Each corner of a small quadcopter needs a body that carries its drive, guards the gear and stands on the floor; 400,000 a year, in dry or damp air. From the rotor axis (x outward) and the floor, it meets a 3 mm square tube (±0.05) from inboard, axis at height 31.25, end at x = -20.5; two 0.8 mm leads that come out of the tube's bore and rise to the circuit board at x = -18.1; an 8.5 x 20 mm motor at x = -11.27, front face down at 24.1, with a 4.1 mm pinion; two 4 x 2 mm bushes with outer faces at 23.0 and 42.1; a 19.8 mm gear, teeth at 20.5 to 22.5; a 0.8 mm circuit board, underside at 34.8, with 1.2 mm holes at x = -26.7 and -22.5; and a cover with a 5.4 mm square window round the tube and 1.5 mm holes at x = -21.5, height 31.25, in flanks 6.8 mm apart inside. A landing puts 6.6 N on its floor contact.

Landings and crashes arrive here first, so I choose PA6 for toughness and mould everything in one piece, which keeps motor and rotor axes in one part. The mould splits on the arm's centre plane, with slides for the upper bores, the guard's inside and the tube socket.

A ring 25.6 mm across clears the gear by about 1.6 mm, and its outer half runs down to become the foot. Three spokes, a web and a yoke at the top tie the shaft tower to ring and motor cage.

The tube sits 12.8 mm deep, in a 2.96 mm seat with crush ribs. At the tube's end the landing gives 6.6 × 33.3 = 220 N mm, about 13 MPa in the two 1.55 mm side walls. The motor stands on a shoulder in an 8.46 mm seat, with three crush ribs that run up to the cage's mouth; side windows let air reach the can. Bush seats are fluted, so pressing hardly stretches the tower. Two pegs locate the board, and shallow cone studs hold the cover.

The part in FreeCAD (millimetres):

```python
"""Pod."""

import math
import FreeCAD as App
import Part
from FreeCAD import Vector

REACH = 117.5
DRAFT = 0.7
GRIP = 0.04  # interference of the plain seats that locate boom and motor
CRUSH = 0.2
CRUSH_RIB = 0.7
LAND_CRUSH, FLUTE_DEPTH = 0.1, 0.1  # the fluted seats of the bushes: interference on the lands, room in the flutes
LEAD_IN = 0.3
BOOM = 3
BOOM_Z = 31.25
BOOM_START = 6
BOOM_LENGTH = 91
BOOM_RIB_Y = 1.1  # crush ribs bear over the tube's walls, beside its bore
BOOM_SEAT = BOOM - GRIP
MODULE = 0.3
PINION_TEETH, GEAR_TEETH = 11, 64
CENTRE_PLAY = 0.02
MOTOR_X = -MODULE * (PINION_TEETH + GEAR_TEETH) / 2 - CENTRE_PLAY
MOTOR_D = 8.5
MOTOR_Z = 24.1
POD_WALL = 1.05
GUARD_R, GUARD_WALL, GUARD_TOP, GUARD_BOTTOM = 12.8, 1.3, 24.5, 19.3
FOOT_X, ARCH_X, ARCH_RADIUS = 1.5, -3.6, 9
FOOT_POST, FOOT_SILL, FOOT_HEAD, FOOT_WINDOW_X, FOOT_WINDOW_RADIUS = 6.4, 3.2, 20.6, (5.2, 1.4), 1.2
DECK_BOTTOM = 23.1
SPOKES, SPOKE_WIDTHS, SPOKE_TOPS = 3, (2.1, 1.4), (26.5, 24.1)
TOWER_R, TOWER_TOP, YOKE_BOTTOM = (3.6, 3.25), 42, 39
CAGE_R = MOTOR_D / 2 + POD_WALL
MOTOR_WINDOW_X, MOTOR_WINDOW_Y, MOTOR_WINDOW_SILL = -13.8, 2.4, 27.2
PINION_HOLE, MOTOR_SEAT = 5, 2.8
MOTOR_RIB_ANGLES = (0, 145, 215)
TOWER_BORE, BUSH_FLUTES = 3.2, 6
SOCKET_X, SOCKET_NOSE = -33.3, 5.1
SOCKET, SOCKET_SHOULDER_X = 5.7, -32.2
BOOM_END_X = BOOM_START + BOOM_LENGTH - REACH
POCKET_WIDTH, POCKET_FLOOR, POCKET_END_X = 2.6, 30.2, -16.9
GUSSET_BOTTOM = 22
STUD_X = -21.5
STUD_D, STUD_PAD_D, STUD_BARB, STUD_SLOPE = 1.4, 2.8, 0.3, 27
PEG_XS, PEG_HOLE, PEG_PLAY, PEG_SHOULDER_D = (-26.7, -22.5), 1.2, 0.2, 2.2
COVER_NOSE_X, COVER_RIM_X = -33.5, -15.2
COVER_WIDTHS, COVER_WALL = (8.3, 9.2), 1.05
COVER_TOP = 40.5
COVER_BEVEL_X = (-27, -28.3)
COVER_PLAY = 0.15
BUSH_D = 4
BUSH_LENGTH = 2
BUSH_PROUD = 0.1
BOARD_THICK = 0.8
BOARD_Z = 34.8
Y_AXIS, Z_AXIS = Vector(0, 1, 0), Vector(0, 0, 1)
TO_XZ = App.Rotation(Vector(1, 0, 0), 90)  # x, y, z become x, z, -y
TO_YZ = App.Rotation(Vector(1, 1, 1), 120)  # x, y, z become y, z, x


def slope(length, angle=DRAFT):
    return length * math.tan(math.radians(angle))


def outline(*corners, grow=0):
    """A face through (x, y) or (x, y, corner radius), with its sides moved outwards by grow."""
    points = [Vector(c[0], c[1], 0) for c in corners]
    count = len(points)
    bends = []
    for i, corner in enumerate(corners):
        to_last = (points[i - 1] - points[i]).normalize()
        to_next = (points[(i + 1) % count] - points[i]).normalize()
        inwards = (to_last + to_next).normalize()
        half = to_last.getAngle(to_next) / 2
        tip = points[i] - inwards * (grow / math.sin(half))
        if len(corner) == 3:
            radius = corner[2] + grow
            reach = radius / math.tan(half)
            middle = tip + inwards * (radius / math.sin(half) - radius)
            bends.append((tip + to_last * reach, middle, tip + to_next * reach))
        else:
            bends.append((tip,))
    edges = []
    for i, bend in enumerate(bends):
        if len(bend) == 3:
            edges.append(Part.Arc(*bend).toShape())
        edges.append(Part.LineSegment(bend[-1], bends[(i + 1) % count][0]).toShape())
    return Part.Face(Part.Wire(edges))


def strip(x0, x1, y0, y1):
    """The corners of a rectangle."""
    return (x0, y0), (x1, y0), (x1, y1), (x0, y1)


def flared(corners, height, angle):
    """A prism that widens as it rises."""
    bottom = outline(*corners).OuterWire
    top = outline(*corners, grow=slope(height, angle)).OuterWire.translated(Vector(0, 0, height))
    return Part.makeLoft([bottom, top], True, True)


def window_pair(corners, y, depth):
    """Two windows, drawn in x and z, that widen outwards from -y and from y."""
    right = flared(corners, depth, 1)
    left = right.mirror(Vector(0, 0, 0), Z_AXIS)
    right.Placement = App.Placement(Vector(0, -y, 0), TO_XZ)
    left.Placement = App.Placement(Vector(0, y, 0), TO_XZ)
    return [right, left]


def across(profile, half):
    """Extrude a profile, drawn in x and z, to both sides of y = 0."""
    solid = profile.extrude(Vector(0, 0, 2 * half))
    solid.Placement = App.Placement(Vector(0, half, 0), TO_XZ)
    return solid


def beam(x0, x1, width, z0, z1):
    """A box centred on y = 0."""
    return Part.makeBox(x1 - x0, width, z1 - z0, Vector(x0, -width / 2, z0))


def fluted_bore(d, flutes, depth):
    """A part of diameter d crushes the narrow lands; the flutes between them take what is pushed aside, so the wall is hardly stretched."""
    cutters = []
    for i in range(flutes):
        angle = math.radians((180 + 360 * i) / flutes)
        r = d / 4 + FLUTE_DEPTH
        cutters.append(Part.makeCylinder(d / 4, depth, Vector(r * math.cos(angle), r * math.sin(angle), 0)))
    return Part.makeCylinder((d - LAND_CRUSH) / 2, depth).multiFuse(cutters).removeSplitter()


def crush_rib():
    """A pointed rib that stands in from +x; what it grips lies at x = 0."""
    tip, half = -CRUSH / 2, CRUSH_RIB / 2
    return outline((tip, 0), (tip + half, -half), (tip + CRUSH_RIB, 0), (tip + half, half))


def teardrop(rotor_r, motor_r):
    """Two circles, about the rotor and about the motor, joined by their tangents."""
    turn = math.acos((motor_r - rotor_r) / -MOTOR_X)
    c, s = math.cos(turn), math.sin(turn)
    a, b = Vector(rotor_r * c, rotor_r * s, 0), Vector(MOTOR_X + motor_r * c, motor_r * s, 0)
    a_low, b_low = Vector(a.x, -a.y, 0), Vector(b.x, -b.y, 0)
    return Part.Face(Part.Wire([
        Part.Arc(a_low, Vector(rotor_r, 0, 0), a).toShape(),
        Part.LineSegment(a, b).toShape(),
        Part.Arc(b, Vector(MOTOR_X - motor_r, 0, 0), b_low).toShape(),
        Part.LineSegment(b_low, a_low).toShape(),
    ]))


def guard_body():
    """The guard and foot before they are hollowed; the top falls a little to each side."""
    edge = GUARD_R + 1
    body = teardrop(GUARD_R, CAGE_R).extrude(Vector(0, 0, GUARD_TOP + 1))
    roof = outline((-edge, 0), (edge, 0), (edge, GUARD_TOP - slope(edge)), (0, GUARD_TOP), (-edge, GUARD_TOP - slope(edge)))
    roof = roof.extrude(Vector(0, 0, 4 * GUARD_R))
    roof.Placement = App.Placement(Vector(-2 * GUARD_R, 0, 0), TO_YZ)
    return body.common(roof)


def guard_room():
    flare = slope(GUARD_TOP)
    rotor_r, motor_r = GUARD_R - GUARD_WALL, CAGE_R - GUARD_WALL
    bottom = teardrop(rotor_r + flare, motor_r + flare).OuterWire
    top = teardrop(rotor_r, motor_r).OuterWire.translated(Vector(0, 0, GUARD_TOP))
    return Part.makeLoft([bottom, top], True, True)


def foot_arch():
    return across(outline((FOOT_X, 0), (ARCH_X, GUARD_BOTTOM, ARCH_RADIUS), (SOCKET_X, GUARD_BOTTOM), (SOCKET_X, 0)), GUARD_R + 1)


def foot_windows():
    low, high = FOOT_WINDOW_X
    side = ((low, FOOT_SILL, FOOT_WINDOW_RADIUS), (GUARD_R + 1, FOOT_SILL), (GUARD_R + 1, FOOT_HEAD), (high, FOOT_HEAD, FOOT_WINDOW_RADIUS / 2))
    return window_pair(side, FOOT_POST / 2, GUARD_R)


def motor_seat():
    """The bore for an 8520 can: a plain seat below, three crush ribs without draft up the whole length, and the hole that the pinion passes."""
    r, mouth = (MOTOR_D - GRIP) / 2, MOTOR_D / 2 + slope(TOWER_TOP - MOTOR_WINDOW_SILL)
    seat_top = MOTOR_Z + MOTOR_SEAT
    seat = Part.makeCylinder(PINION_HOLE / 2, MOTOR_Z - DECK_BOTTOM, Vector(0, 0, DECK_BOTTOM)).multiFuse([
        Part.makeCylinder(r, MOTOR_SEAT, Vector(0, 0, MOTOR_Z)),
        Part.makeCone(r, mouth, TOWER_TOP - seat_top, Vector(0, 0, seat_top)),
    ])
    rib = crush_rib().extrude(Vector(0, 0, TOWER_TOP - MOTOR_Z)).translated(Vector(MOTOR_D / 2, 0, MOTOR_Z))
    for angle in MOTOR_RIB_ANGLES:
        seat = seat.cut(rib.rotated(Vector(0, 0, 0), Z_AXIS, angle))
    seat = seat.fuse(Part.makeCone(r - LEAD_IN, mouth + LEAD_IN / 2, 4 * LEAD_IN, Vector(0, 0, TOWER_TOP - 4 * LEAD_IN)))
    return seat.removeSplitter().translated(Vector(MOTOR_X, 0, 0))


def tower_bore():
    """The shaft's passage, with a fluted seat and a lead-in for a bush at each end."""
    depth, mouth = BUSH_LENGTH - BUSH_PROUD, BUSH_D / 2 + LEAD_IN
    low, high, r = DECK_BOTTOM + depth, TOWER_TOP - depth, TOWER_BORE / 2
    bush_seat = fluted_bore(BUSH_D, BUSH_FLUTES, depth)
    bore = Part.makeCone(r, r - slope(high - low), high - low, Vector(0, 0, low))
    return bore.multiFuse([
        bush_seat.translated(Vector(0, 0, DECK_BOTTOM)),
        bush_seat.translated(Vector(0, 0, high)),
        Part.makeCone(mouth, r, mouth - r, Vector(0, 0, DECK_BOTTOM)),
        Part.makeCone(r, mouth, mouth - r, Vector(0, 0, TOWER_TOP - mouth + r)),
    ]).removeSplitter()


def yoke_holes():
    """The two openings between motor collar, tower and the straps that join them."""
    height = TOWER_TOP - YOKE_BOTTOM
    holes = teardrop(TOWER_R[1] - 0.1, CAGE_R - POD_WALL).extrude(Vector(0, 0, height))
    holes.translate(Vector(0, 0, YOKE_BOTTOM))
    holes = holes.cut(Part.makeCylinder(TOWER_R[1] + 0.1, height, Vector(0, 0, YOKE_BOTTOM)))
    holes = holes.cut(Part.makeCylinder(CAGE_R, height, Vector(MOTOR_X, 0, YOKE_BOTTOM)))
    return holes.cut(beam(MOTOR_X, -MOTOR_X, POD_WALL, YOKE_BOTTOM, TOWER_TOP))


def boom_socket_bore():
    """A plain seat, tight on all four faces, bears the landings; two crush ribs on each face keep a thin tube tight."""
    def square(z, size):
        return outline(*strip(-size / 2, size / 2, -size / 2, size / 2)).OuterWire.translated(Vector(0, 0, z))

    length = BOOM_END_X - SOCKET_X
    bore = Part.makeBox(BOOM_SEAT, BOOM_SEAT, length, Vector(-BOOM_SEAT / 2, -BOOM_SEAT / 2, 0))
    rib = crush_rib().extrude(Vector(0, 0, length))
    for angle in (0, 90, 180, 270):
        for y in (-BOOM_RIB_Y, BOOM_RIB_Y):
            bore = bore.cut(rib.translated(Vector(BOOM / 2, y, 0)).rotated(Vector(0, 0, 0), Z_AXIS, angle))
    bore = bore.fuse(Part.makeLoft([square(0, BOOM + 2 * LEAD_IN), square(2 * LEAD_IN, BOOM - 2 * LEAD_IN)], True, True))
    bore = bore.removeSplitter()
    return bore.transformed(App.Placement(Vector(SOCKET_X, 0, BOOM_Z), TO_YZ).toMatrix())


def wire_pocket():
    pocket = flared(strip(BOOM_END_X, POCKET_END_X, -POCKET_WIDTH / 2, POCKET_WIDTH / 2), TOWER_TOP - POCKET_FLOOR, DRAFT)
    return pocket.translated(Vector(0, 0, POCKET_FLOOR))


def cover_half_width(x):
    nose, rim = COVER_WIDTHS
    return (nose + (rim - nose) * (x - COVER_NOSE_X) / (COVER_RIM_X - COVER_NOSE_X)) / 2


def spoke():
    end, (root, tip) = GUARD_R - GUARD_WALL / 2, SPOKE_WIDTHS
    side = outline((0, DECK_BOTTOM), (end, DECK_BOTTOM), (end, SPOKE_TOPS[1]), (TOWER_R[1], SPOKE_TOPS[0]), (0, SPOKE_TOPS[0]))
    plan = outline((0, -root / 2), (end, -tip / 2), (end, tip / 2), (0, root / 2))
    return across(side, root).common(plan.extrude(Vector(0, 0, SPOKE_TOPS[0])))


def snap_stud():
    """A pad that steadies the cover's flank, and on it the stud, whose shallow cone lets the cover on and off by hand."""
    flank, r = cover_half_width(STUD_X) - COVER_WALL, STUD_D / 2
    foot = Vector(STUD_X, 0, BOOM_Z)
    return Part.makeCylinder(STUD_PAD_D / 2, flank - COVER_PLAY, foot, Y_AXIS).multiFuse([
        Part.makeCylinder(r, flank, foot, Y_AXIS),
        Part.makeCone(r, r - slope(STUD_BARB, 90 - STUD_SLOPE), STUD_BARB, foot + Vector(0, flank, 0), Y_AXIS),
    ])


socket_bottom, socket_top, cage_back = BOOM_Z - SOCKET / 2, BOOM_Z + SOCKET / 2, MOTOR_X - CAGE_R + POD_WALL / 2

# gear guard and foot
pod = guard_body().fuse(beam(COVER_RIM_X, MOTOR_WINDOW_X, COVER_WIDTHS[1], GUARD_BOTTOM, COVER_TOP))
for hollow in [guard_room(), foot_arch()] + foot_windows():
    pod = pod.cut(hollow)

# motor cage with its two windows
pod = pod.fuse(Part.makeCylinder(CAGE_R, TOWER_TOP - DECK_BOTTOM, Vector(MOTOR_X, 0, DECK_BOTTOM))).removeSplitter()
window = strip(MOTOR_WINDOW_X, MOTOR_X + CAGE_R, MOTOR_WINDOW_SILL, YOKE_BOTTOM - 0.1)
for hollow in window_pair(window, MOTOR_WINDOW_Y, CAGE_R):
    pod = pod.cut(hollow)

# shaft tower, its spokes, and the web and yoke that tie it to the cage
parts = [Part.makeCone(TOWER_R[0], TOWER_R[1], TOWER_TOP - DECK_BOTTOM, Vector(0, 0, DECK_BOTTOM))]
for i in range(SPOKES):
    parts.append(spoke().rotated(Vector(0, 0, 0), Z_AXIS, -90 + 180 * i / (SPOKES - 1)))
parts.append(beam(MOTOR_X, 0, POD_WALL, DECK_BOTTOM, TOWER_TOP))
yoke = teardrop(TOWER_R[1] + POD_WALL, CAGE_R).extrude(Vector(0, 0, TOWER_TOP - YOKE_BOTTOM))
parts.append(yoke.translated(Vector(0, 0, YOKE_BOTTOM)))

# the socket's nose, which stands in the cover's window
parts.append(beam(SOCKET_X, SOCKET_SHOULDER_X, SOCKET_NOSE, BOOM_Z - SOCKET_NOSE / 2, BOOM_Z + SOCKET_NOSE / 2))

# boom socket with its gusset, the cover's studs and the board's pegs
parts.append(beam(SOCKET_SHOULDER_X, cage_back + 1, SOCKET, socket_bottom, socket_top))
parts.append(across(outline((COVER_BEVEL_X[0], socket_bottom), (cage_back, GUSSET_BOTTOM), (cage_back, socket_bottom)), POD_WALL / 2))
parts += [snap_stud(), snap_stud().mirror(Vector(0, 0, 0), Y_AXIS)]
peg_r = (PEG_HOLE - PEG_PLAY) / 2
for x in PEG_XS:
    parts.append(Part.makeCylinder(PEG_SHOULDER_D / 2, BOARD_Z - socket_top, Vector(x, 0, socket_top)))
    parts.append(Part.makeCylinder(peg_r, BOARD_Z + BOARD_THICK - socket_top, Vector(x, 0, socket_top)))
    parts.append(Part.makeCone(peg_r, peg_r - LEAD_IN / 2, 2 * LEAD_IN, Vector(x, 0, BOARD_Z + BOARD_THICK)))
for part in parts:
    pod = pod.fuse(part)
pod = pod.removeSplitter()

for hollow in (motor_seat(), tower_bore(), yoke_holes(), boom_socket_bore(), wire_pocket()):
    pod = pod.cut(hollow)

result = pod.removeSplitter()
Part.show(result)
```
